- Floor of a crawler's electronics box, which must stay dry under 4 m of water.
- Datum: its centre, x across, y along.
- Below: a rack of 20 mm square tube, 240 × 384 outside, with M6 rivet nuts at (±90, ±182). Their rims are 9.9 mm across and stand 0.6 mm proud. The rack's end tube takes landings, so the floor must stop short of its outer face.
- Above: a hood with walls 200 × 300 outside and a flange reaching from 6 mm inside to 10 mm outside them. It has 24 holes for M3 at 40 mm pitch, on x = ±106 and y = ±156.
- It carries two converters at (±44, −62), each on four M4 at 58 × 102, and two boards at (±44, 55), each on four M3 at 74 × 60, besides an earth screw.
- 12 a year.

Every fixing hole inside the hood is a possible leak, so all those threads are blind. A 6 mm floor is too thin for them. I start from 10 mm 6061 plate and mill it down to 6, leaving four ribs of 174 × 12 mm under the rows of screws. The drilled holes end about 2 mm above the underside.

An O-ring groove, 4.2 wide and 2.3 deep, follows the hood's walls inside the 24 flange screws. Those can therefore be tapped right through.

Two ears on each end reach the rack's rivet nuts. Their holes are 11 mm, to clear the proud rims, so the floor lies flat on the tubes. The ears make it 381 mm long, 1.5 mm short of the rack at each end.

At 4 m of water the 6 mm floor sees about 0.49 × 0.04 × (198/6)² = 21 MPa.

The model, in CadQuery:

```python
"""Box base."""

import cadquery as cq

PITCH = {2: 0.4, 2.5: 0.45, 3: 0.5, 4: 0.7, 5: 0.8, 6: 1, 8: 1.25}
GROOVE = {1: (1.5, 0.75), 1.5: (2.2, 1.15), 2: (2.7, 1.5), 3: (4.2, 2.3)}  # O-ring groove by cord: width, depth
TUBE = 20
RACK_L = 384
RIVET_NUT_ROOM = 11
BOX_W = 200
BOX_L = 300
BOX_T = 2
BASE_T = 6
FLANGE_W = 10
FLANGE_SCREW = 6
FLANGE_PITCH = 40
BOX_CORD, BOX_RING_R = 3, 10  # O-ring under the walls
FLANGE_SCREWS = [(k * FLANGE_PITCH, s * (BOX_L / 2 + FLANGE_SCREW)) for k in range(-2, 3) for s in (-1, 1)] + [
    (s * (BOX_W / 2 + FLANGE_SCREW), k * FLANGE_PITCH) for k in range(-3, 4) for s in (-1, 1)]
EAR_X, EAR_W, EAR_L = 90, 34, RACK_L - 3  # the rack's end tube stands proud, and takes a landing
CONVERTER_SCREWS = (58, 102)
CONVERTER_AT = [(-44, -62), (44, -62)]
BOX_BOARD_SCREWS = (74, 60)
POWER_BOARD_AT, LAMP_BOARD_AT = (-44, 55), (44, 55)
BASE_RIB = (174, 12, 4)  # take the blind threads, so that no hole passes the seal


def corners(w, l):
    return [(a * w / 2, b * l / 2) for a in (-1, 1) for b in (-1, 1)]


def tapped(body, points, d, depth, pitch=None):
    """A blind thread, drilled two pitches deeper."""
    pitch = pitch or PITCH[d]
    return (
        body.faces(">Z").workplane(origin=(0, 0, 0))
        .pushPoints(points).hole(d, depth)
        .pushPoints(points).hole(d - pitch, depth + 2 * pitch)
    )


def rounded_plate(w, l, t, r):
    return cq.Workplane("XY").rect(w, l).extrude(t).edges("|Z").fillet(r)


def box_rim():
    return rounded_plate(BOX_W + 2 * FLANGE_W, BOX_L + 2 * FLANGE_W, BASE_T, 4)


def box_ring_line(depth, aside=0):
    """What the middle line of the box's O-ring encloses, or a line so far outside it."""
    return rounded_plate(BOX_W - BOX_T + 2 * aside, BOX_L - BOX_T + 2 * aside, depth, BOX_RING_R + aside)


CONVERTER_HOLES = [(a + x, b + y) for a, b in CONVERTER_AT for x, y in corners(*CONVERTER_SCREWS)]
BOX_BOARD_HOLES = [(a + x, b + y) for a, b in (POWER_BOARD_AT, LAMP_BOARD_AT) for x, y in corners(*BOX_BOARD_SCREWS)]
EAR_HOLES = corners(2 * EAR_X, RACK_L - TUBE)
EARTH_HOLE = (0, CONVERTER_AT[0][1] + CONVERTER_SCREWS[1] / 2)


def make_box_base():
    width, depth = GROOVE[BOX_CORD]
    ear = rounded_plate(EAR_W, EAR_L, BASE_T, 3)
    ribs = [(0, y) for y in sorted({y for x, y in CONVERTER_HOLES + BOX_BOARD_HOLES})]
    base = (
        box_rim()
        .union(ear.translate((-EAR_X, 0, 0)))
        .union(ear.translate((EAR_X, 0, 0)))
        .faces(">Z").workplane(origin=(0, 0, 0))
        .pushPoints(EAR_HOLES).hole(RIVET_NUT_ROOM)
        .pushPoints(FLANGE_SCREWS).hole(3)
        .pushPoints(ribs).slot2D(*BASE_RIB[:2]).extrude(BASE_RIB[2])
    )
    groove = box_ring_line(depth, width / 2).cut(box_ring_line(depth, -width / 2))
    base = base.cut(groove.translate((0, 0, BASE_T - depth)))
    base = tapped(base, [*BOX_BOARD_HOLES, EARTH_HOLE], 3, 7)
    return tapped(base, CONVERTER_HOLES, 4, 6.5)


result = make_box_base()
```
